Close an oil-filled gear train on the side of a robot's wrist.

Datum: large wheel's axis on the housing's side face; x forward, y up with the forearm level.

- Gears to clear: radius 82 at x = 0, 52 at −130 and −230, 22 at −300. Gears and their screws stand up to 34 mm off the face.
- Reducer flange round x = 0: radius 100, 1 mm proud of the face, in a bore that opens to radius 101.3. The gasket lies outside it.
- Housing edge: radius 123 in front, half height 123 back to x = −255, sloping to 93 at x = −345, ending at x = −495.
- M6 threads: radius 112 at ±22° and ±67°; then (−50, ±112), (−160, ±112), (−243, ±112), (−335, ±86), (−423, ±84), (−484, ±30).
- A flat gasket, 1.2 mm when squeezed, lies between.
- Oil is filled and drained through this part with the forearm level.
- The wrist enters narrow openings: stay within 60 mm of the face.
- Light, weatherproof to IP54; 800 a year.

Nothing pushes on this part except oil and its own screws, so low mass and a tight joint decide it. Aluminium A356 is sand cast with the hollow side up, and the joint face is milled flat.

The hollow is 35 mm deep. With the gasket that leaves 36.2 mm over the housing, 2.2 more than the tallest screw head. The whole cover is 42 mm high, and 42.5 at the ring round the filling plug's seat. Its sides slope inward above the rim, following the gears.

The rim is 12 mm thick under the screw heads, so that it presses the gasket between the sixteen screws. Each head has a milled seat.

Two bosses take M12×1.5 oil plugs. One is low in front at (−85, −84) for draining, the other high behind at (−385, 44) for filling. The bosses reach into the hollow, so the threads are long without tall lumps outside.

The model, in FreeCAD:

```python
"""Wrist gear cover. x and y are the brief's; z = 0 is the joint face, 1.2 mm out from the housing's, and z points away from the housing."""

import math
import FreeCAD as App
import Part
from FreeCAD import Vector

STOCK = 3  # left on a cast face that is machined
CLEAR = {3: 3.4, 4: 4.5, 5: 5.5, 6: 6.6, 8: 9, 10: 11, 12: 13.5, 16: 17.5, 24: 30}


def polar(radius, degrees):
    return radius * math.cos(math.radians(degrees)), radius * math.sin(math.radians(degrees))


def corners(x, y):
    return (x / 2, y / 2), (-x / 2, y / 2), (-x / 2, -y / 2), (x / 2, -y / 2)


def both_sides(*points):
    """The points, and back again on the other side of the x axis."""
    return (*points, *((x, -y, *rest) for x, y, *rest in reversed(points) if y))


def outline(z, *points):
    """A wire at height z through rounded corners (x, y, radius)."""
    runs = []
    for k, (x, y, radius) in enumerate(points):
        here = Vector(x, y, z)
        before, after = points[k - 1], points[(k + 1) % len(points)]
        a = (Vector(before[0], before[1], z) - here).normalize()
        b = (Vector(after[0], after[1], z) - here).normalize()
        half = a.getAngle(b) / 2
        leg, crown = radius / math.tan(half), radius / math.sin(half) - radius
        runs.append((here + a * leg, here + (a + b).normalize() * crown, here + b * leg))
    edges = []
    for run, following in zip(runs, (*runs[1:], runs[0])):
        edges.append(Part.Arc(*run).toShape())
        edges.append(Part.LineSegment(run[-1], following[0]).toShape())
    return Part.Wire(edges)


def oblong(z, length, width, radius, x=0, y=0):
    return outline(z, *((x + u, y + v, radius) for u, v in corners(length, width)))


PLUG = 12

WRIST_R, WRIST_REAR, WRIST_REAR_HALF, WRIST_STEP = 123, -495, 93, (-255, -345)
RIM = 22


def cover_screws():
    r = WRIST_R - RIM / 2
    return both_sides(polar(r, 22), polar(r, 67), (-50, r), (-160, r), (-243, r), (-335, 86), (-423, 84), (-484, 30))


def wrist_corners(front, rear, end):
    """Side view of the wrist: radius in front, half height behind, and where it ends."""
    return both_sides((end, -rear, 8), (WRIST_STEP[1], -rear, 60), (WRIST_STEP[0], -front, 60), (front, -front, front - 0.5))


COVER_HIGH, COVER_RIM, PLUG_BOSS_STOCK = 42, 12, 2.5
COVER_ROWS = ((COVER_RIM, 122, 92, -494), (27, 103, 83, -485), (38, 79, 72, -476), (COVER_HIGH, 63, 60, -468))
COVER_ROOM_ROWS = ((-25, 99, 70, -471), (-STOCK, 101, 72, -473), (19, 96, 69, -471), (30, 76, 63, -466), (35, 58, 53, -458))
COVER_FLUTES = ((-490, -210), (-48, 52))
COVER_PLUGS = ((-85, -84, 30), (-385, 44, 40))


def cover_sections(rows):
    return [outline(z, *wrist_corners(front, rear, end)) for z, front, rear, end in rows]


def cover_room():
    return Part.makeLoft(cover_sections(COVER_ROOM_ROWS), True, True)


def flute(a, b, depth=3, taper=20):
    """A rounded pocket from above the cover, with drafted sides."""
    top, inset = COVER_HIGH + 1, depth * math.tan(math.radians(taper))
    return Part.makeLoft([
        oblong(top, b - a, 46, 5, (a + b) / 2),
        oblong(top - depth, b - a - 2 * inset, 46 - 2 * inset, 5 - inset, (a + b) / 2),
    ], True, True)


def cover_skin():
    rim = Part.makeLoft(cover_sections(((-STOCK, WRIST_R, WRIST_REAR_HALF, WRIST_REAR), COVER_ROWS[0])), True, True)
    dome = Part.makeLoft(cover_sections(COVER_ROWS), True, False, False, 8)
    skin = rim.fuse(dome).cut(cover_room())
    for a, b in COVER_FLUTES:
        skin = skin.cut(flute(a, b))
    for x, y, z in COVER_PLUGS:
        boss = Part.makeCone(15.5, 16.5, 10, Vector(x, y, z - 15)).fuse(
            Part.makeCone(16.5, 15, 5 + PLUG_BOSS_STOCK, Vector(x, y, z - 5)))
        skin = skin.fuse(boss)
    return skin


def cover_cuts():
    cuts = [Part.makeBox(1100, 1100, 12, Vector(-550, -550, -12))]
    for x, y in cover_screws():
        cuts.append(Part.makeCylinder(CLEAR[6] / 2, 35, Vector(x, y, -1)))
        cuts.append(Part.makeCylinder(14 / 2, 32, Vector(x, y, COVER_RIM)))
    for x, y, z in COVER_PLUGS:
        cuts.append(Part.makeCylinder(24 / 2, 12, Vector(x, y, z)))
        cuts.append(Part.makeCylinder(PLUG / 2, 20, Vector(x, y, z - 19)))
    return cuts


cover = cover_skin()
for tool in cover_cuts():
    cover = cover.cut(tool)

result = cover
Part.show(result)
```
